In a spin coater, of which 40 are built a year, one plate holds the spindle and its motor at the right distance for a belt that runs underneath. With the spindle axis as origin, the spindle housing stands on top with a 60 mm pilot and a 98 mm flange, and the motor, with a 70 mm pilot and four M5 screws on a 90 mm circle, stands at y = -150 and must slide 2 mm either way, pushed by a jack block at y = -92. Four 25 mm posts support the plate at x = ±51, y = 51 and -201, a belt guard and a pulley case hang below, the case on three M5 screws from the housing's flange at radius 38, two cables follow the -x edge, and the motor's peak of 7.1 N m acts on a belt radius of 23.9 mm.

The belt pulls spindle and motor together with at least 7.1 / 0.0239 = 297 N at peak torque. With both on one plate that pull closes inside it and never reaches the posts; 83 mm of metal lie between the two openings.

The plate is 6061, 12 thick, milled on both faces. The 60 mm bore is cut in the same clamping as the face that the housing stands on, so the spindle comes out square to it. The outline, 130 x 280, covers the full end of every post with 1.5 mm over.

The motor's opening and its four 5.5 mm screw slots are all lengthened by 4 mm along the belt, which gives the 2 mm either way. Four M6 threads for the housing lie at radius 41, turned 45 degrees from the case's clearance holes. Two M5 threads hold the jack block, three M4 threads along the edge take cable clips, and four plain holes serve the guard.

The part in FreeCAD (millimetres):

```python
"""Drive plate."""

import math
import FreeCAD as App
import Part
from FreeCAD import Vector

CLEAR = {2.5: 2.9, 3: 3.4, 4: 4.5, 5: 5.5, 6: 6.6, 8: 9}
PLATE_T, PLATE_W = 12, 130
MOTOR_Y = -150
MOTOR_PILOT = 70
MOTOR_CIRCLE_R = 45
TAKE_UP = 4
POSTS = [(x, y) for x in (-51, 51) for y in (51, MOTOR_Y - 51)]
HOUSING_D = 60
HOUSING_SCREW_R = 41
COLLAR_SCREWS = [(38, 0), (0, 38), (-38, 0)]
JACK_Y = -92
JACK_SCREW = 15
GUARD_SCREWS = [(x, y) for x in (-53, 53) for y in (-45, -160)]
PLATE_CLIP_X = -58.5  # the cable clips' screws, along the plate's -x edge
CLIP_SCREWS = [(PLATE_CLIP_X, y) for y in (-20, 20, -172)]


def ring(radius, count, start=0):
    return [polar(radius, start + 360 * k / count) for k in range(count)]


def polar(radius, angle):
    return radius * math.cos(math.radians(angle)), radius * math.sin(math.radians(angle))


def shifted(points, by):
    return [(x + by[0], y + by[1]) for x, y in points]


def holes(points, d):
    """Cylinders through the plate at those points."""
    return [Part.makeCylinder(d / 2, PLATE_T, Vector(x, y, 0)) for x, y in points]


def slot(x, y, d):
    """A slot through the plate, along y, with its middle at that point."""
    r = d / 2
    y0, y1 = y - TAKE_UP / 2, y + TAKE_UP / 2
    a, b = Vector(x + r, y1, 0), Vector(x - r, y1, 0)
    c, d = Vector(x - r, y0, 0), Vector(x + r, y0, 0)
    wire = Part.Wire([
        Part.Arc(a, Vector(x, y1 + r, 0), b).toShape(),
        Part.LineSegment(b, c).toShape(),
        Part.Arc(c, Vector(x, y0 - r, 0), d).toShape(),
        Part.LineSegment(d, a).toShape(),
    ])
    return Part.Face(wire).extrude(Vector(0, 0, PLATE_T))


plate = Part.makeBox(PLATE_W, PLATE_W - MOTOR_Y, PLATE_T, Vector(-PLATE_W / 2, MOTOR_Y - PLATE_W / 2, 0))
plate = plate.makeFillet(12, [e for e in plate.Edges if e.BoundBox.ZLength > PLATE_T / 2])

cuts = holes([(0, 0)], HOUSING_D)
cuts += holes(ring(HOUSING_SCREW_R, 4, 45), 6)
cuts += holes(shifted(ring(JACK_SCREW, 2), (0, JACK_Y)), 5)
cuts += holes(CLIP_SCREWS, 4)
cuts += holes(COLLAR_SCREWS, CLEAR[5])
cuts += holes(GUARD_SCREWS, CLEAR[4])
cuts += holes(POSTS, CLEAR[8])
# the motor slides in slots to tension the belt
cuts.append(slot(0, MOTOR_Y, MOTOR_PILOT + 0.2))
cuts += [slot(x, y, CLEAR[5]) for x, y in shifted(ring(MOTOR_CIRCLE_R, 4, 45), (0, MOTOR_Y))]

result = plate.cut(cuts)
Part.show(result)
```
